- Spring contact that plugs onto a live busway tab and takes 30 A from it, 600 V AC. Allow 3.5 A/mm² at most.
- Datum: the underside of the copper strap it hangs from, and the tab's middle plane.
- The tab is 3 mm thick and enters from below.
- The strap is 14 mm wide and 2 mm thick.
- The jaw hangs through a slot in an insulating shroud: 13 mm wide, 28 mm across the tab, 17.5 mm deep, with slight draft.
- A separate steel spring presses on the outside of each leg, about 29 mm down. Together they should grip with an estimated 35 N a side.
- Earth contacts reach 45.5 mm below the datum. They must touch at least 3 mm before this part does.
- It is plugged on and off by hand, in dry air. Three per product make 12,000 a year.

The grip comes from a steel spring behind, so the jaw can be thin and chosen for current: 0.8 mm beryllium copper, which conducts and still springs back. It is formed in a small progressive die from 12 mm strip and silver plated.

- **Current:** each leg takes 15 A. The narrowest place is the floor beside the 4.2 mm rivet hole: 15 / (7.8 x 0.8) = 2.4 A/mm².
- **Legs:** they close to about 0.7 mm apart, 32.5 mm down, so the tab spreads each by 1.2 mm. By itself a leg this thin would press too lightly, hence the backing spring.
- **Mouth:** the tips flare to about 12 mm, to catch a tab that arrives off centre.
- **Length:** 39.5 mm, which leaves the earth contacts 6 mm ahead.
- **Fixing:** one rivet. The slot is 1 mm wider than the strip and keeps the jaw from turning, so a second hole needn't take away copper.

CAD program (build123d, mm):

```python
"""Phase jaw, drawn upside down: z = 0 is the underside of the strap, the legs rise toward the tab, and y = 0 is the tab's middle plane."""

from build123d import *

LEAF = 0.8
LEAF_BEND = 2.4
RIVET_HOLE = 4.2
JAW_LENGTH = 39.5
JAW_WIDTH = 12
LOW = (Align.CENTER, Align.CENTER, Align.MIN)
X = Vector(1, 0, 0)


def strip(points, t, width, radius):
    """A strip bent along a middle line of (y, z) points, with inside radii."""
    radii = radius if isinstance(radius, list) else [radius] * (len(points) - 2)
    with BuildPart() as bent:
        with BuildLine(Plane.YZ) as middle:
            FilletPolyline(*points, radius=[r + t / 2 for r in radii])
        start, second = (Vector(0, *p) for p in points[:2])
        with BuildSketch(Plane(start, X, second - start)):
            Rectangle(width, t)
        sweep(path=middle.line)
    return bent.part


def both_sides(half):
    return [(-y, z) for y, z in reversed(half)] + half


def holes(points, d, depth, plane=Plane.XY):
    with BuildPart() as cores:
        with Locations(plane), Locations(*points):
            Cylinder(d / 2, depth, align=LOW)
    return cores.part


def cut(tool):
    add(tool, mode=Mode.SUBTRACT)


half = [(7, LEAF / 2), (7, 20), (0.1, 33), (6.5, JAW_LENGTH)]
width = JAW_WIDTH
radius = LEAF_BEND
t = LEAF
rivets = [0]
hole = RIVET_HOLE

with BuildPart() as fork:
    add(strip(both_sides(half), t, width, radius))
    cut(holes([(x, 0) for x in rivets], hole, t))

result = fork.part
```
